Round the roof of a simulator runs a guard rail with a hand rail and a knee rail. Design one bar that serves as either, on either side.

Zero is the centre of the rear end post; x is forward, y outboard. All posts are 50 mm square aluminium. The bar starts at the rear end post and runs forward through three posts at x = 1,005, 1,135 and 1,775, which have 34 mm round holes. It then turns inboard and ends at the front end post, whose centre is at (2,105, -665). The posts are pushed onto the bar before anything is welded.

EN ISO 14122-3 asks for 300 N on each metre. Hands slide along the bar, so it should have no sharp corner. Forty a year.

The 34 mm holes call for standard 33.7 mm tube. I take it with a 3.2 mm wall in 6063-T6, which bends and welds to the posts.

One bend makes the whole bar: a 2,080 mm leg, a 640 mm leg and a 250 mm radius between them. The bend begins 55 mm past the third post's face, so all three posts slide on from the straight rear end. Both ends are square and butt on the end posts' faces.

The longest span is about 1 m. The standard puts the whole span's load on as one force at the worst point, here 300 N at mid-span. The moment is 300 × 1 / 4 = 75 N m, or 35 MPa in this tube.

The bar lies in one plane and has no holes, so turned over it fits the other side, at either height.

CAD program (CadQuery, mm):

```python
"""Top side rail, port side. Zero is the middle of the simulator, at the height of the bar's axis; the rear end post's centre is at (-995, 1385)."""

import cadquery as cq

RAIL_D = 33.7
RAIL_WALL = 3.2
RAIL_BEND = 250
RAIL_POST = (50, 50, 5)
TOP_RAIL_X = (-995, 1110)
TOP_RAIL_Y = 1385
TOP_GAP_Y = 720
TOP_PATH = [(TOP_RAIL_X[0] + RAIL_POST[0] / 2, TOP_RAIL_Y), (TOP_RAIL_X[1], TOP_RAIL_Y), (TOP_RAIL_X[1], TOP_GAP_Y + RAIL_POST[0] / 2)]
start, corner, end = TOP_PATH

path = (
    cq.Workplane("XY")
    .moveTo(*start)
    .lineTo(corner[0] - RAIL_BEND, corner[1])
    .tangentArcPoint((corner[0], corner[1] - RAIL_BEND), relative=False)
    .lineTo(*end)
)

rail = (
    cq.Workplane("YZ", origin=(start[0], start[1], 0))
    .circle(RAIL_D / 2)
    .circle(RAIL_D / 2 - RAIL_WALL)
    .sweep(path)
)

result = rail
```
